We need the short vertical member at the front of a field robot's welded body, one on each side, ten a year. Take the lower front corner of the side frame as the datum. The upper corner is 145.95 mm straight above it. At both corners the frame turns 55° into a sloping member, 30 mm wide in the side plane, and the joints should close without gaps.

Cross members come in from the other side at both corners. Their ends stop 30 mm inside the outer side face, and your part has to meet them there in the front plane. Thin panels lie behind the side and front planes, 1.5 mm in from the outer faces, and need something to be joined to along the full height. People lift the robot by its nose, and 150 N may hang on one upright. It lives outdoors in dust and wet soil.

The part has to close two planes at once, the side and the front, so it is an angle: one leg in each plane, both 30 mm wide to meet the neighbours. The panels sit 1.5 mm in, which sets the sheet thickness. I cut it from S235 by laser and fold it once, because it is welded to everything round it and ten a year need no tooling. It is powder coated after welding.

The side leg is mitred at 27.5° from square at each end, half of the 55° turn, so both members share the joint equally. The front leg is cut square and stops 0.8 mm short of each corner. The bend between the legs is cut square too, 1.6 mm short, so the joint doesn't close there by itself: a notch is left, up to 2.8 mm wide at the outer face and 1.4 mm at the inner. So the corner weld runs on across the bend and fills the notch before coating. It is laid there in short spots, because the notch is wider than the sheet is thick and a long pass would burn its edges away. The model shows the piece before welding.

Both legs carry 12 x 7 mm slots at 20 mm pitch, lengthwise and crosswise in turn, and the slots stay at least 6 mm from the welded ends. Through a pair of crosswise slots about 50 mm² of steel is left, so 150 N gives 3 MPa.

The model, in CadQuery:

```python
"""Nose upright, drawn lying down, as on the left side: the origin is the brief's lower corner, X runs up the member, Y to the rear along the side leg and Z inward along the front leg. The right side takes the same piece turned end for end. The corner welds, which fill the notches at the bend's ends, are left off."""

import math
import cadquery as cq


def tan(angle):
    return math.tan(math.radians(angle))


BODY_H = 300
CHAMFER_RUN, CHAMFER_ANGLE = 110, 35
CHAMFER_RISE = CHAMFER_RUN * tan(CHAMFER_ANGLE)
NOSE_H = BODY_H - 2 * CHAMFER_RISE
FLANGE, ANGLE_T, ANGLE_R = 30, 1.5, 1.5
SLOT_L, SLOT_W, SLOT_PITCH, SLOT_LINE = 12, 7, 20, 19

a = tan((90 - CHAMFER_ANGLE) / 2)
root = ANGLE_R + ANGLE_T
first = NOSE_H / 2 % SLOT_PITCH
stations = [(first + k * SLOT_PITCH, 90 * (k % 2)) for k in range(int(NOSE_H / SLOT_PITCH) + 1)]
deep, land = SLOT_LINE + SLOT_L / 2, SLOT_L / 2 + 4

web = (ANGLE_T * a, NOSE_H - ANGLE_T * a)
knee = (root * a, NOSE_H - root * a)
face = [(root * a, root), (NOSE_H - root * a, root), (NOSE_H - FLANGE * a, FLANGE), (FLANGE * a, FLANGE)]


def slots(start, end, turn):
    return [(u, SLOT_LINE) for u, t in stations if t == turn and start + land <= u <= end - land]


def pierced(plane, outline, start, end):
    """A flat outline with the angle's slots, alternately along and across it."""
    return (
        cq.Workplane(plane)
        .polyline(outline).close()
        .pushPoints(slots(start, end, 0)).slot2D(SLOT_L, SLOT_W, 0)
        .pushPoints(slots(start, end, 90)).slot2D(SLOT_L, SLOT_W, 90)
    )


def rectangle(u0, u1, v0, v1):
    return [(u0, v0), (u1, v0), (u1, v1), (u0, v1)]


side_leg = pierced("XY", face, deep * a, NOSE_H - deep * a).extrude(ANGLE_T)
bend = (
    cq.Workplane("XZ", origin=(0, root, 0))
    .polyline(rectangle(*knee, 0, ANGLE_T)).close()
    .revolve(90, (0, root, 0), (-1, root, 0))
)
front_leg = pierced("XZ", rectangle(*web, root, FLANGE), *web).extrude(-ANGLE_T)

result = side_leg.union(bend).union(front_leg)
```
